An orbiting scroll shakes its pump unless something on the crankshaft pulls the other way. Two balance weights do this; design the one next to the scroll. Distances are along the shaft from the motor's flange.

- Orbiting parts, with the crank pin: about 0.77 kg on a 5 mm throw, or 3.8 kg·mm, centred at 78 mm.
- The second weight acts at 16.5 mm, on the crank pin's side. Together they must cancel both the force and its tilting moment.
- Shaft: a ground seat 30.04 mm across, from 46 to 63 mm. The part goes on from the scroll end and must not slip or turn.
- Room: a well 102 mm across with its floor at 50 mm; the scroll's back is at 65 mm.
- Speed: 1,450 rpm, in vacuum, up to 95 °C.
- No dedicated tools for the 500 we need a year.

I set the weight at 51 to 63 mm along the shaft, so it acts at 57 mm. Taking moments about the second weight, it needs 3.8 x (78 - 16.5) / (57 - 16.5) = 5.8 kg·mm, opposite the crank pin.

A half disc of 47.5 mm radius, 12 mm thick, on a hub of 25 mm radius gives 7.85e-6 x 12 x 2/3 x (47.5³ - 25³) = 5.7 kg·mm. The small difference is within the estimate of the scroll's mass.

That radius leaves 3.5 mm to the well's wall. There is 1 mm to the well's floor and 2 mm to the scroll.

The bore is 30 mm on a 30.04 mm seat, so it is pressed on. The hub leaves 10 mm of steel round the bore to hold that grip. Nothing on the round seat sets the angle, so a simple jig must hold the half disc opposite the crank pin while it is pressed on. 

The outline is flat, so it is laser cut from S355 plate, and only the seat is bored. Nickel plating keeps rust out of the pump.

CAD program (FreeCAD, mm):

```python
"""Front weight.

z = 0 is the face toward the motor, 51 mm from the motor's flange; z points to the scroll, and the crank pin lies toward +X.
"""

import FreeCAD as App
import Part
from FreeCAD import Vector

radius, hub, thick, hole = 47.5, 25, 12, 30  # radius, hub radius, thickness, bore

outline = Part.Wire([
    Part.Arc(Vector(0, radius, 0), Vector(-radius, 0, 0), Vector(0, -radius, 0)).toShape(),
    Part.makeLine(Vector(0, -radius, 0), Vector(0, -hub, 0)),
    Part.Arc(Vector(0, -hub, 0), Vector(hub, 0, 0), Vector(0, hub, 0)).toShape(),
    Part.makeLine(Vector(0, hub, 0), Vector(0, radius, 0)),
])
weight = Part.Face(outline).extrude(Vector(0, 0, thick))

# the four upright edges, where the half disc meets its flat and the hub
corners = [e for e in weight.Edges if abs(e.CenterOfMass.z - thick / 2) < 0.01]
weight = weight.makeFillet(3, corners)

result = weight.cut(Part.makeCylinder(hole / 2, thick))
Part.show(result)
```
